The push rod of an underwater gripper, 6.98 mm in diameter, slides 12.5 mm at 2.5 mm/s through the front of a stainless spindle and needs a front guide there that also shuts in a wiper ring behind it. From the spindle's front face as zero, its bore is 11 mm for 2.7 mm inward and then drops to 9.4 mm, where the wiper begins; a yoke seats on the same face, with a 9.6 mm hole through its 1.7 mm floor. If one jaw is blocked, 480 N acts sideways on the rod 19.7 mm ahead of the face, against this guide and a second one centred 7.4 mm behind the face, all in seawater with some grit; make 200 a year.

Leverage makes this load bigger than it looks. With the bush centred 0.55 mm behind the face, it takes 480 × 27.1/6.85 = 1,900 N. Every bit of length helps, so I carry the bush forward through the yoke's hole to within 0.1 mm of the floor's front. That gives 4.3 mm of bush, of which 3.85 mm bears between the bore's chamfers, and 1,900/(7 × 3.85) = 70 MPa, a rare, nearly static load. That is close to acetal's yield before any edge pressure; phosphor bronze takes it and stands seawater.

It is a simple turned piece with one step. The rear part is 11.04 mm, a 0.04 mm press in the spindle, and bottoms on the shoulder to close the wiper's room. The front part is 9.5 mm and clears the yoke. The step lies 0.15 mm below the spindle's face, so the yoke seats on the spindle and not on bronze, and still covers the step if the press ever slackens. The bore is 7.05 mm, with chamfers at both ends.

The part in CadQuery (millimetres):

```python
"""Rod bush. z = 0 is its front end, 1.6 mm ahead of the spindle's front face, and z runs inward.

Names that end in _X are stations along the same axis, on which the spindle's front face is at 11.7.
"""

import cadquery as cq

EDGE = 0.3
PLAY = 0.05  # on a diameter or width that slides
YOKE_FLOOR_X = 10
YOKE_HOLE_D = 9.6
FLANGE_X = 11.7
ROD_D = 7
ROD_BUSH_X = YOKE_FLOOR_X + 0.1
ROD_BUSH_D = 11
WIPER_X = 14.4
BUSH_PRESS = 0.04
ROD_BUSH_STEP_X = FLANGE_X + 0.15  # the yoke seats on the spindle's flange, clear of the bush

bush = (
    cq.Workplane("XY")
    .circle((YOKE_HOLE_D - 0.1) / 2)
    .extrude(ROD_BUSH_STEP_X - ROD_BUSH_X)
    .faces(">Z")
    .workplane()
    .circle((ROD_BUSH_D + BUSH_PRESS) / 2)
    .extrude(WIPER_X - ROD_BUSH_STEP_X)
    .faces(">Z")
    .edges()
    .chamfer(EDGE)
    .faces(">Z")
    .workplane()
    .hole(ROD_D + PLAY)
    .faces("<Z")
    .edges()
    .chamfer(EDGE)
    .faces(">Z")
    .edges(cq.selectors.RadiusNthSelector(0))
    .chamfer(0.15)
)

result = bush
```
